This housing joins a drone's motor to its arm and shelters the speed controller below. The datum is where the upright motor axis crosses the level arm axis.

- Arm: 28 mm tube, ending 42 mm from the datum, with a 2.6 mm hole on top at 52 mm that sets it upright.
- Motor: flat base at datum height, four M4 threads on a 32 mm circle, 45° to the arm. Its 22 mm bore opens downward, and the bearing 1 mm up inside must be kept in.
- A circlip 16.2 mm across turns at the base's face; the shaft ends 2 mm below.
- The rotor, 68 mm across, turns from 2 mm above the datum.
- Three 2.2 mm motor leads pass down 27 mm beyond the axis.
- Controller: 44 × 32 mm, 17.5 mm high, on a removable floor. Its supply arrives through the tube on an XT30 plug.
- Loads: 49 N upward, 1.6 N m about the motor axis.
- 900 a year, outdoors.

The motor's seat and the tube's bore must be true to each other, so I mill both in one 6061 block. At 900 a year that also avoids a casting tool.

A 4 mm deck carries the motor. A 21.9 mm pilot, 1 mm high, centres the base and holds the lower bearing in. Its 18.5 mm hole clears the circlip. Below is a round bay, 23 mm deep with 2 mm walls and an outside of 72 mm. Four bosses with M3 threads take the floor.

The neck grips 40 mm of tube in a 28.1 mm bore. A 1.5 mm slit and two M3 pinch screws close it, and an M2.5 screw on top enters the tube's hole. The neck rises above the deck, so it stops 36.5 mm from the motor axis, 2.5 mm clear of the rotor. At its mouth full thrust bends it by only 49 × 0.082 = 4 N m.

An 11.5 mm way through the bore's end wall lets the plug into the bay, and a 9 mm hole takes the motor leads.

CAD program (CadQuery, mm):

```python
"""Motor pod."""

import math
import cadquery as cq

M3_CLEAR = 3.4
M4_CLEAR = 4.5
LEAD_IN = 0.5
TUBE_D = 28
POD_D, POD_DEEP, POD_WALL, DECK_T = 72, 27, 2, 4
NECK_D, NECK_START, NECK_END, NECK_FLAT = 34, -82, -36.5, 16.6
NECK_BORE, TUBE_END = TUBE_D + 0.1, -42  # the neck's bore and its floor
RIB_W, SLIT_W, POD_FILLET = 12, 1.5, 5.5
SLIT_SAW_D, SLIT_SAW_X, SLIT_SAW_Z = 40, -58, -32.5  # where the slit runs out
PINCH_X, PINCH_Z, KEY_SCREW_X = (-75, -62), -22.5, -52
POD_WAY_D, POD_WAY_Z, POD_WAY_END = 11.5, -8.2, -32  # passes an XT30 plug
PHASE_HOLE_D, PHASE_HOLE_X = 9, 27
POD_PILOT_D, POD_PILOT_T, DECK_HOLE = 21.9, 1, 18.5
POD_SCREW_R, POD_BOSS_D, POD_TAP = 31.5, 8, 7
KEY_SCREW_D = 2.5
BASE_SCREW_R = 16


def pod_body():
    """The pod's outside, with its neck's root carried back to x = NECK_END."""
    root = cq.Workplane("XY").center(NECK_END / 2, 0).rect(-NECK_END, NECK_D).extrude(-POD_DEEP)
    return (
        cq.Workplane("XY")
        .circle(POD_D / 2)
        .extrude(-POD_DEEP)
        .union(root)
        .edges("|Z")
        .filter(lambda e: NECK_END + 1 < e.Center().x < -1)
        .fillet(POD_FILLET)
    )


def neck():
    """The clamp round the arm tube, with the rib that its screws pinch."""
    length = NECK_END - NECK_START
    end = cq.Workplane("YZ", origin=(NECK_START, 0, 0))
    rib = end.center(0, -POD_DEEP / 2).rect(RIB_W, POD_DEEP).extrude(length)
    flat = end.center(0, NECK_FLAT + NECK_D / 2).rect(NECK_D, NECK_D).extrude(length)
    return (
        end.circle(NECK_D / 2)
        .extrude(length)
        .union(rib)
        .edges("|X")
        .filter(lambda e: 1 - POD_DEEP < e.Center().z < -1)
        .fillet(POD_FILLET)
        .cut(flat)
    )


def pod_bay():
    """The speed controller's bay, between the four screw bosses."""
    deck = cq.Workplane("XY", origin=(0, 0, -DECK_T))
    bosses = deck.polarArray(POD_SCREW_R, 45, 360, 4).circle(POD_BOSS_D / 2).extrude(-POD_DEEP)
    return (
        deck.circle(POD_D / 2 - POD_WALL)
        .extrude(-POD_DEEP)
        .cut(bosses)
        .edges("|Z")
        .filter(lambda e: abs(e.Center().y) > 5)
        .fillet(POD_FILLET)
    )


pod = pod_body().union(neck())
# centres the motor and keeps its lower bearing in
pod = pod.union(cq.Workplane("XY").circle(POD_PILOT_D / 2).extrude(POD_PILOT_T))
pod = pod.cut(pod_bay())

top = cq.Workplane("XY")
pod = pod.cut(top.circle(DECK_HOLE / 2).extrude(DECK_T, both=True))
pod = pod.cut(top.polarArray(BASE_SCREW_R, 45, 360, 4).circle(M4_CLEAR / 2).extrude(DECK_T, both=True))
pod = pod.cut(top.center(PHASE_HOLE_X, 0).circle(PHASE_HOLE_D / 2).extrude(DECK_T, both=True))

pod_holes = cq.Workplane("XY", origin=(0, 0, -POD_DEEP)).polarArray(POD_SCREW_R, 45, 360, 4)
pod = pod.cut(pod_holes.circle(1.5).extrude(POD_TAP))  # M3
pod = pod.cut(pod_holes.circle(1.25).extrude(POD_TAP + 2))

bore = (
    cq.Workplane("XY")
    .polyline([
        (NECK_START, 0),
        (NECK_START, NECK_BORE / 2 + LEAD_IN),
        (NECK_START + LEAD_IN, NECK_BORE / 2),
        (TUBE_END, NECK_BORE / 2),
        (TUBE_END, 0),
    ])
    .close()
    .revolve(360, (0, 0, 0), (1, 0, 0))
)
pod = pod.cut(bore)
cable_way = (
    cq.Workplane("YZ", origin=(NECK_START, 0, POD_WAY_Z))
    .circle(POD_WAY_D / 2)
    .extrude(POD_WAY_END - NECK_START)
)
pod = pod.cut(cable_way)  # cable way into the bay

slit = (
    cq.Workplane("XZ")
    .center(SLIT_SAW_X - SLIT_SAW_D / 2, SLIT_SAW_Z)
    .slot2D(2 * SLIT_SAW_D, SLIT_SAW_D)
    .extrude(SLIT_W / 2, both=True)
)
pod = pod.cut(slit)
for d, way in ((M3_CLEAR, 1), (3, -1)):  # pinch screws: clear on one side of the slit, M3 on the other
    pod = pod.cut(
        cq.Workplane("XZ")
        .pushPoints([(x, PINCH_Z) for x in PINCH_X])
        .circle(d / 2)
        .extrude(way * RIB_W)
    )
pod = pod.cut(top.center(KEY_SCREW_X, 0).circle(KEY_SCREW_D / 2).extrude(NECK_D))  # M2.5

result = pod
```
